In a 10 kV cubicle this fixed contact joins a rotary switch to the cable side, and is also where the earthing switch closes. Heights are from the cubicle's base; x runs forward from the post insulator's face, y sideways from the plane of the blades. The insulator's M10 bolt is at y = 34, height 1250, and the cable lug or fuse clip takes an M10 at y = 34, height 1160. The switch turns about x = 43, height 1600: its 40 mm wide blade pair, tip radius 162, arrives from the insulator's side. The earthing switch turns about x = 293, height 1350: its 50 mm wide pair, tip radius 255, swings up from below. Both pairs grip a 6 mm thickness. An insulating deck fills heights 1402 to 1410. The contact carries 630 A, and 20 kA for one second; 360 are needed a year.

Two switches must grip one conductor in the same plane, while its fixings lie 34 mm to the side. An angle does this: a tongue in the blades' plane and a foot against the insulator, laser cut from 6 mm copper and bent once.

The tongue runs from height 1300 to 1465 and is 52 mm wide. The switch blades overlap its top by 27 mm and the earthing blades its front by 32 mm. The foot and the bend stop at 1380, below the deck, so only the flat tongue passes through it.

Blades must open on entry, so the edges they meet first, the rear one above the foot and the bottom one, are bevelled over 6 mm to about 1 mm thick.

The tightest section is the 44 mm foot at a bolt hole: (44 - 11) x 6 = 198 mm². That is 3.2 A/mm² at 630 A and 101 A/mm² in a fault.

The part in build123d (millimetres):

```python
"""Lower contact."""

from math import atan2, tan
from build123d import *

INSULATOR_Z = [890, 1250, 1950]
INSULATOR_OFFSET = 34
MV_BAR_W = 50
MV_BAR_T = 6
TONGUE_W = 70
ROTOR_Z = 1600
SHAFT_STEP = 250
EARTH_SHAFT_Z = ROTOR_Z - SHAFT_STEP
CONTACT_GAP = 135
LEAD_IN = (6, 2.5)
TONGUE_ROOT = 3 * MV_BAR_T
LOWER_TONGUE = (EARTH_SHAFT_Z - 50, ROTOR_Z - CONTACT_GAP)
LOWER_FOOT = (1140, EARTH_SHAFT_Z + 30)
CLIP_Z = [835, 1160]
PLANES = {"X": (Plane.YZ, 1), "Y": (Plane.XZ, -1), "Z": (Plane.XY, 1)}  # a sketch's axes: y z, x z, x y
CUT = Mode.SUBTRACT
FAR = 8000
ORIGIN = [(0, 0)]


def grid(us, vs):
    return [(u, v) for u in us for v in vs]


def outline(points, r=0):
    with BuildSketch() as s:
        with BuildLine():
            Polyline(*points, close=True)
        make_face()
        if r:
            fillet(s.vertices(), r)
    return s.sketch


def rects(w, h, at=ORIGIN, r=0):
    with BuildSketch() as s:
        with Locations(*at):
            RectangleRounded(w, h, r) if r else Rectangle(w, h)
    return s.sketch


def circles(d, at=ORIGIN):
    with BuildSketch() as s:
        with Locations(*at):
            Circle(d / 2)
    return s.sketch


def fold(points, t, r=None):
    """Section of a strip of thickness t, bent along the middle line through points with inside radius r, or with one for each bend."""
    radii = [inside + t / 2 for inside in (r if isinstance(r, list) else [r or t] * len(points))]
    p = [Vector(*q) for q in points]
    ways = [(b - a).normalized() for a, b in zip(p, p[1:])]
    lefts = [Vector(-w.Y, w.X) for w in ways]
    with BuildSketch() as s:
        with BuildLine():
            for side in (t / 2, -t / 2):
                here = p[0] + lefts[0] * side
                for corner, radius, a, b, m, n in zip(p[1:], radii, ways, ways[1:], lefts, lefts[1:]):
                    angle = atan2(a.cross(b).Z, a.dot(b))
                    back, inward = radius * tan(abs(angle) / 2), radius if angle > 0 else -radius
                    centre = corner - a * back + m * inward
                    start, crown, end = (centre + v * (side - inward) for v in (m, (m + n).normalized(), n))
                    Line(here, start)
                    ThreePointArc(start, crown, end)
                    here = end
                Line(here, p[-1] + lefts[-1] * side)
            for k in (0, -1):
                Line(p[k] + lefts[k] * t / 2, p[k] - lefts[k] * t / 2)
        make_face()
    return s.sketch


def prism(axis, sketch, start, end, mode=Mode.ADD):
    """Extrudes a sketch along an axis of the part that is being built."""
    plane, sign = PLANES[axis]
    extrude(plane.offset(sign * start) * sketch, amount=end - start, dir=plane.z_dir * sign, mode=mode)


def block(xs, ys, zs, mode=Mode.ADD):
    prism("Z", rects(abs(xs[1] - xs[0]), abs(ys[1] - ys[0]), [(sum(xs) / 2, sum(ys) / 2)]), *zs, mode)


def holes(axis, d, at=ORIGIN, start=-FAR, end=FAR):
    if at:
        prism(axis, circles(d, at), start, end, CUT)


def lead_in(edge, inward):
    """What is ground off both faces of a tongue at the edge that the blades meet; the second axis runs through its thickness."""
    long, deep = LEAD_IN
    return [outline([(edge, s * (MV_BAR_T / 2 - deep)), (edge, s * MV_BAR_T / 2), (edge + inward * long, s * MV_BAR_T / 2)]) for s in (-1, 1)]


def switch_contact(tongue, foot, foot_holes):
    """A copper angle: the blades close on its tongue, its foot lies on the insulators; each is given by two heights."""
    m = MV_BAR_T / 2
    prism("Z", fold([(TONGUE_W, 0), (m, 0), (m, INSULATOR_OFFSET + MV_BAR_W / 2)], MV_BAR_T, 9), max(tongue[0] + 10, foot[0]), foot[1])
    block((TONGUE_ROOT, TONGUE_W), (-m, m), tongue)
    block((0, MV_BAR_T), (TONGUE_ROOT - m, INSULATOR_OFFSET + MV_BAR_W / 2), foot)
    holes("X", 11, grid([INSULATOR_OFFSET], foot_holes))


def lower_contact_blank():
    with BuildPart() as p:
        switch_contact(LOWER_TONGUE, LOWER_FOOT, [INSULATOR_Z[1], CLIP_Z[1]])
    return p.part


with BuildPart() as p:
    add(lower_contact_blank())
    for bevel in lead_in(TONGUE_ROOT, 1):
        prism("Z", bevel, LOWER_FOOT[1] + 10, LOWER_TONGUE[1], CUT)
    for bevel in lead_in(LOWER_TONGUE[0], 1):
        prism("X", bevel.rotate(Axis.Z, 90), TONGUE_ROOT, TONGUE_W, CUT)

result = p.part
```
